At each corner of an animatronic dinosaur's mouth a sheet of skin closes the gap between the jaws. Taking the jaw's hinge as datum, the two lips run out from it 83° apart when the mouth is open and 9° apart when shut, with a bite every 2 s. Above, the sheet is glued to the side of a 16 mm tube that lies along the lip, its centre 8 mm above the lip line. Below, it is glued into a slot 2.2 mm wide and 16 mm deep, which runs from 28 to 237 mm along the lower lip. The gums start 180 mm along the upper lip and 198 mm along the lower, and lie against the sheet's inner face as far as 280 mm out, where the upper one widens and the lower one turns inward; the first teeth stand at 310 mm above and 345 mm below. A throat sheet is sewn to it, from 178 mm along the upper lip to 196 mm along the lower. Rain reaches it. Two a figure, 80 a year.

The sheet has to fold 74° and open again at each bite, so it is fabric, 2 mm thick, and cut flat to the open mouth. Open, it lies smooth; as the jaw shuts, it only has to crease and never has to stretch.

Its two straight edges follow the lips for 280 mm from the hinge. Each has a tab 15 mm deep, from 30 to 235 mm. The lower tab enters the slot with 2 mm to spare at each end and 1 mm in depth. The upper one covers nearly the whole height of the tube. The first 30 mm by the hinge stays free, where the folding is tightest.

The front edge is a hollow curve, 190 mm from the hinge at its middle. A straight edge would pass at 210 mm, so the curve removes 20 mm of loose cloth that would hang between the gums when the mouth shuts.

A laser cuts it from sheet. The same piece serves both cheeks.

The model, in CadQuery:

```python
"""Cheek web."""

import math
import cadquery as cq


def polar(r, angle):
    return cq.Vector(r * math.cos(math.radians(angle)), r * math.sin(math.radians(angle)))


SNOUT_UP, JAW_DOWN = 19, 64
WEB_REACH = 280
WEB_WAIST = 190
WEB_T = 2
WEB_TAB = (30, 235, 15)  # glued to the lip tube and into a slit in the lower lip (from, to, depth)
WEB_CORNERS = [polar(WEB_REACH, -JAW_DOWN), polar(WEB_WAIST, (SNOUT_UP - JAW_DOWN) / 2), polar(WEB_REACH, SNOUT_UP)]

start, end, deep = WEB_TAB
upper, lower = (
    [polar(x, lip) + polar(y * s, lip + 90) for x, y in ((start, 0), (start, deep), (end, deep), (end, 0))]
    for s, lip in ((1, SNOUT_UP), (-1, -JAW_DOWN))
)

result = (
    cq.Workplane("XY")
    .polyline([WEB_CORNERS[2], *upper[::-1], (0, 0), *lower, WEB_CORNERS[0]])
    .threePointArc(WEB_CORNERS[1], WEB_CORNERS[2])
    .close()
    .extrude(WEB_T)
)
```
